A hobby servo drives one hinge of a classroom robot. Its bottom is taken off, and this piece closes the case, carries the hinge's second pivot and gives the servo a second foot. Datum: the hinge axis, y along it toward the output.

- The open case, 40.4 x 20 mm, ends at y = -13 and runs from x = -10.1 to 30.3.
- Four M2 x 28 screws hold it, on 35.4 x 15 mm about x = 10.1. Their heads are 3.5 mm wide and 1.3 high, and the case takes up to 28 mm of screw.
- Two M3 screws at x = 34.85, z = ±5 clamp the foot to a wall at y = -12.8.
- An 8 mm pivot pin on the axis ends at y = -16. Its M2.5 screw reaches 2.5 mm further.
- The fork's ear swings past at y = -18 and must touch no screw head.
- The pivot carries the robot's weight, 2.4 N, and knocks.
- Yearly need: 20.

Everything here stacks up between the case at y = -13 and the ear at y = -18. I make the cover 4.5 mm thick over the case, which leaves the ear 0.5 mm.

The pin needs to be located sideways by plastic, not by its screw, so it sits in a socket 8.2 mm wide and 1.5 mm deep. Below that, 3 mm remain for a brass M2.5 insert, since a thread in PLA would strip when the hinge is serviced.

The case screws' heads would foul the ear on a full-thickness cover. The corners are notched by 4.9 mm down to a 2 mm layer, so the heads end 1.2 mm below the face. The same 2 mm layer runs on as a tab at each end, 54.5 mm overall. Closing the 0.2 mm gap bends it; that is to be tried.

It is printed solid in PLA with the closing face on the bed, so that face is flat and the socket opens upwards.

The part in CadQuery (millimetres):

```python
"""Servo cover. Takes the place of the servo's bottom: it carries the idle pivot and gives the servo a second foot."""

import cadquery as cq

M3_HOLE = 3.2
M2_HOLE = 2.4
M2_5_INSERT_D = 3.5
SERVO_L, SERVO_W = 40.4, 20
SERVO_NOSE = 10.1  # axis to the nearer end
SERVO_MID = SERVO_L / 2 - SERVO_NOSE
SERVO_FOOT_Y = -13
TAB_SPAN = 54.5
TAB_R = 1.5
TAB_PITCH_X, TAB_PITCH_Z = 49.5, 10
CASE_PITCH_X = 35.4
CASE_PITCH_Z = 15
COVER_T, COVER_TAB_T, COVER_NOTCH = 4.5, 2, 4.9
COVER_FACE_Y = SERVO_FOOT_Y - COVER_T
PIN_SOCKET_D = 8.2
PIN_SOCKET_DEPTH = 1.5
PIN_CHAMFER = 0.3


def across(y, x=0):
    """The plane square to the joint's axis at y: its x and y are the module's x and z, and it faces -y."""
    return cq.Workplane("XZ", origin=(x, y, 0))


tabs = (
    across(SERVO_FOOT_Y, SERVO_MID)
    .rect(TAB_SPAN, SERVO_W)
    .extrude(COVER_TAB_T)
    .edges("|Y")
    .fillet(TAB_R)
    .rarray(TAB_PITCH_X, TAB_PITCH_Z, 2, 2)
    .circle(M3_HOLE / 2)
    .cutBlind(COVER_TAB_T)
    .rarray(CASE_PITCH_X, CASE_PITCH_Z, 2, 2)
    .circle(M2_HOLE / 2)
    .cutBlind(COVER_TAB_T)
)

# room for the case screws' heads
notches = (
    across(SERVO_FOOT_Y - COVER_TAB_T, SERVO_MID)
    .rarray(SERVO_L, SERVO_W, 2, 2)
    .rect(2 * COVER_NOTCH, 2 * COVER_NOTCH)
    .extrude(COVER_T - COVER_TAB_T)
    .edges("|Y")
    .fillet(TAB_R)
)
pad = (
    across(SERVO_FOOT_Y - COVER_TAB_T, SERVO_MID)
    .rect(SERVO_L, SERVO_W)
    .extrude(COVER_T - COVER_TAB_T)
    .cut(notches)
)

socket = (
    across(COVER_FACE_Y)
    .circle(PIN_SOCKET_D / 2)
    .extrude(-PIN_SOCKET_DEPTH)
    .union(across(COVER_FACE_Y).circle(M2_5_INSERT_D / 2).extrude(-COVER_T))
)

cover = (
    tabs.union(pad)
    .cut(socket)
    .faces("<Y")
    .edges(cq.selectors.RadiusNthSelector(-1))
    .chamfer(PIN_CHAMFER)
)

result = cover
```
